The right flank of a robot vehicle needs a cover from headlamp to tail. Here x runs rearward from midway between the axles, y outward from the middle plane, and z up from the floor.
- Top: five M6 posts at y 160 and x −380, −232, 12.5, 257 and 397 clamp it between nut heads at z 338 and the deck.
- Bottom: three M6 screws from below at y 160 and x −88.5, 11.5 and 111.5, into nut heads at z 102.
- Tail: an M4 fixing at x 438, z 199, on a tab whose outside is at y 143.
- Wheels: 248 mm in diameter, from y 208 to 258, centres at x ±312.5 and z 124. They rise by about 30 mm, and the front one by up to 39 mm when its axle also rolls by 4 degrees; the front one steers by 30 degrees about y 175.
- The headlamp fills the corner ahead of the panel.
- Rain, stones and students' shoes; 200 a year.

I make the whole flank from one 2 mm sheet of 5052, laser-cut and bent eight times. One sheet has no seams to leak or rattle, and 200 a year would not pay for a press tool.

The side leans outward by 12 degrees to a crease at z 166.5 and y 216, then turns in to the skirt. The crease stiffens the long span between top and bottom fixings. Flanges at z 340 and z 100 reach in over the fixing points, with holes of 7.6 and 7 mm that take up the scatter of a welded frame.

Two arches open the side for the wheels. The steered, raised front tyre swings inboard, so that arch reaches up to z 288, and a 12 mm folded lip stiffens its top edge.

At the tail a leg folds inward to y 145 and runs down to z 152. It takes a flush stud, so no screw head shows.

The model, in FreeCAD:

```python
"""Right side panel."""

import FreeCAD as App
import Part
from FreeCAD import Vector
from math import atan2, degrees, radians, tan

SIDES = -1, 1
X, Y, Z = Vector(1, 0, 0), Vector(0, 1, 0), Vector(0, 0, 1)
SKIN, PLATE = 2, 3  # the panel's thickness; PLATE only sets how deep the holes are cut
CLEAR = {3: 3.4, 4: 4.5, 5: 5.5, 6: 6.6, 8: 8.4}  # clearance holes
RIVNUT_RIM = 1.5
RAIL_Y = 160
RAIL_TOP = 336.5
UPRIGHT_X = (-112, 135)
BAY_X = sum(UPRIGHT_X) / 2
SILL_SCREWS = (-100, 0, 100)
POST_X = (-380, -232, 12.5, 257, 397)
SIDE_TOP, SIDE_LEAN, CREASE_Y, CREASE_Z, SKIRT_Y, SKIRT_Z, FLANGE_Y = RAIL_TOP + RIVNUT_RIM + SKIN, 12, 216, 166.5, 178.5, 100, 148
FRONT_ARCH, ARCH_LIP, ARCH_RELIEF = ((-411, 274), (-406, 288), (-194.5, 288), (-159, CREASE_Z)), 12, 2
REAR_ARCH = ((175, CREASE_Z), (175, 249), (228, 298.5), (389, 298.5), (402, 286))
SKIRT_FRONT, SIDE_REAR, JOWL_Y, JOWL_Z, JOWL_REAR = -137, 442, 122, 231, -468
LEG_X, LEG_Y, LEG_Z, LEG_TIP_Z, TOE_Y, TOE_Z = (431, 473), 145, (246, 186), 266.5, 130, 152
LEG_HOLE, LEG_HOLE_D, LEG_STUD = (452, 215.5), 10, (438, 199)
FACE_TOP, FACE_BOTTOM, NOSE_CORNER, NOSE_HALF = (-506, 330), (-530, 256), (-435, 179), 72  # these points set the slanting flat that holds the headlamp; the panel ends at it


def side_y(z):
    """Half the body's width at height z above the crease."""
    return CREASE_Y - (z - CREASE_Z) * tan(radians(SIDE_LEAN))


def plane_through(a, b, c, toward):
    """The plane's origin and its normal."""
    normal = (b - a).cross(c - a).normalize()
    return a, normal if normal.dot(toward) > 0 else -normal


def on_plane(plane, y, z, out=0):
    """The point at y and z that stands so far out of a plane."""
    o, n = plane
    return Vector(o.x + (out - n.y * (y - o.y) - n.z * (z - o.z)) / n.x, y, z)


FACET = plane_through(Vector(FACE_TOP[0], -NOSE_HALF, FACE_TOP[1]), Vector(FACE_BOTTOM[0], -NOSE_HALF, FACE_BOTTOM[1]), Vector(NOSE_CORNER[0], -NOSE_CORNER[1], SIDE_TOP), -X)
JOWL_TOP = FRONT_ARCH[0][1]


def flat_face(corners):
    return Part.Face(Part.makePolygon([*corners, corners[0]]))


def inset(corners, backs):
    """A flat outline whose edge k is moved inward by backs[k]."""
    normal, moved = winding(corners), []
    for k, corner in enumerate(corners):
        before = (corner - corners[k - 1]).normalize()
        after = (corners[(k + 1) % len(corners)] - corner).normalize()
        turn = normal.cross(before).dot(after)
        shift = after * backs.get((k - 1) % len(corners), 0) - before * backs.get(k, 0)
        moved.append(corner + shift * (1 / turn))
    return moved


def winding(corners):
    return sum((a.cross(b) for a, b in zip(corners, corners[1:] + corners[:1])), Vector()).normalize()


def folded(t, outside, base, *flanges, radius=None):
    """Sheet t thick, folded through faces that are given by the sharp corners of their outside.

    A flange is (number of the face that it hangs on, corners), with its first two corners on that face's edge. The base is face 0.
    """
    radius = radius or t
    faces = [[Vector(p) for p in base]]
    faces[0] = faces[0] if winding(faces[0]).dot(outside) > 0 else faces[0][::-1]
    backs, bends = [{}], []
    for parent, corners in flanges:
        host, corners = faces[parent], [Vector(p) for p in corners]
        edges = list(zip(host, host[1:] + host[:1]))
        middle = Part.Vertex((corners[0] + corners[1]) * 0.5)
        k = min(range(len(host)), key=lambda i: Part.makeLine(*edges[i]).distToShape(middle)[0])
        along = (edges[k][1] - edges[k][0]).normalize()
        faces.append(corners if (corners[1] - corners[0]).dot(along) < 0 else [corners[1], corners[0], *corners[:1:-1]])
        turn = degrees(atan2(winding(host).cross(winding(faces[-1])).dot(along), winding(host).dot(winding(faces[-1]))))
        reach = radius + t if turn > 0 else -radius
        backs[parent][k] = reach * tan(radians(turn / 2))
        backs.append({0: backs[parent][k]})
        bends.append((parent, k, along, turn, reach))
    normals, faces = [winding(f) for f in faces], [inset(f, b) for f, b in zip(faces, backs)]
    strips = []
    for child, (parent, k, along, turn, reach) in enumerate(bends, 1):
        host, flange, ends = faces[parent], faces[child], []
        for i, j, inward, beside, next_to in ((k, 1, along, k - 1, 1), (k + 1, 0, -along, k + 1, len(flange) - 1)):
            i, beside = i % len(host), beside % len(host)
            step = (flange[j] - host[i]).dot(inward)
            ends.append(host[i] + inward * max(step, 0))
            if step < 0 and next_to not in backs[child]:  # free edges run out flush with the bend's ends
                flange[j] = flange[j] - inward * step
            elif 0 < step < 2 * t and beside not in backs[parent]:
                host[i] = ends[-1]
        n = normals[parent]
        strip = flat_face([*ends, ends[1] - n * t, ends[0] - n * t])
        strips.append(strip.revolve(ends[0] - n * reach, along if turn > 0 else -along, abs(turn)))
    walls = [flat_face(corners).extrude(n * -t) for corners, n in zip(faces, normals)]
    return walls[0].multiFuse(walls[1:] + strips).removeSplitter()


def holes(d, places, axis=Z, depth=PLATE + 1):
    """Cutters for round holes through one wall."""
    return [Part.makeCylinder(d / 2, 2 * depth, p - axis * depth, axis) for p in places]


def make_left_side_panel():
    """One sheet: the leaning side with both arches, a lip over the front wheel, the skirt, a jowl under the headlamp and the tail leg."""
    on_side = lambda x, z: Vector(x, -side_y(z), z)
    brow, jowl, jowl_tip = (on_plane(FACET, -y, z, out) for y, z, out in ((side_y(SIDE_TOP), SIDE_TOP, -2.5), (side_y(JOWL_TOP), JOWL_TOP, 0), (JOWL_Y, JOWL_Z, 0)))
    knee, (leg_front, leg_rear), (leg_top, leg_low) = REAR_ARCH[-1], LEG_X, LEG_Z
    on_haunch = lambda x, z: Vector(x, -LEG_Y - (side_y(knee[1]) - LEG_Y) * (z - leg_top) / (knee[1] - leg_top), z)
    skirt_rear, top_rear = REAR_ARCH[0][0], on_side(SIDE_REAR, SIDE_TOP)
    side = [brow, jowl, *(on_side(*p) for p in FRONT_ARCH + REAR_ARCH), on_side(SIDE_REAR, knee[1]), top_rear]
    lip = [on_side(x - s * 2 * ARCH_RELIEF, z) for s, (x, z) in zip(SIDES, FRONT_ARCH[1:3])]
    panel = folded(SKIN, -Y, side,
                   (0, [brow, top_rear, (SIDE_REAR, -FLANGE_Y, SIDE_TOP), (brow.x, -FLANGE_Y, SIDE_TOP)]),
                   (0, [jowl, on_side(*FRONT_ARCH[0]), (JOWL_REAR, -JOWL_Y, JOWL_Z), jowl_tip]),
                   (0, [on_side(*FRONT_ARCH[-1]), on_side(*REAR_ARCH[0]), (skirt_rear, -SKIRT_Y, SKIRT_Z), (SKIRT_FRONT, -SKIRT_Y, SKIRT_Z)]),
                   (3, [(SKIRT_FRONT, -SKIRT_Y, SKIRT_Z), (skirt_rear, -SKIRT_Y, SKIRT_Z), (skirt_rear, -FLANGE_Y, SKIRT_Z), (SKIRT_FRONT, -FLANGE_Y, SKIRT_Z)]),
                   (0, [on_side(*knee), on_side(SIDE_REAR, knee[1]), on_haunch(leg_rear, LEG_TIP_Z), on_haunch(leg_rear, leg_top), on_haunch(leg_front, leg_top), on_haunch(leg_front, LEG_TIP_Z)]),
                   (5, [(leg_front, -LEG_Y, leg_top), (leg_rear, -LEG_Y, leg_top), (leg_rear, -LEG_Y, leg_low), (leg_front, -LEG_Y, leg_low)]),
                   (6, [(leg_front, -LEG_Y, leg_low), (leg_rear, -LEG_Y, leg_low), (leg_rear - 3, -TOE_Y, TOE_Z), (leg_front + 3, -TOE_Y, TOE_Z)]),
                   (0, [*lip, *(p + Y * ARCH_LIP for p in lip[::-1])]))
    cutters = holes(CLEAR[6] + 0.4, [Vector(BAY_X + x, -RAIL_Y, SKIRT_Z) for x in SILL_SCREWS])
    cutters += holes(CLEAR[6] + 1, [Vector(x, -RAIL_Y, SIDE_TOP) for x in POST_X])
    cutters += holes(LEG_HOLE_D, [Vector(LEG_HOLE[0], -LEG_Y, LEG_HOLE[1])], Y)
    cutters += holes(4, [Vector(LEG_STUD[0], -LEG_Y, LEG_STUD[1])], Y)  # for a flush stud
    return panel.cut(cutters)


def make_right_side_panel():
    return make_left_side_panel().mirror(Vector(0, 0, 0), Y)


result = make_right_side_panel()
Part.show(result)
```
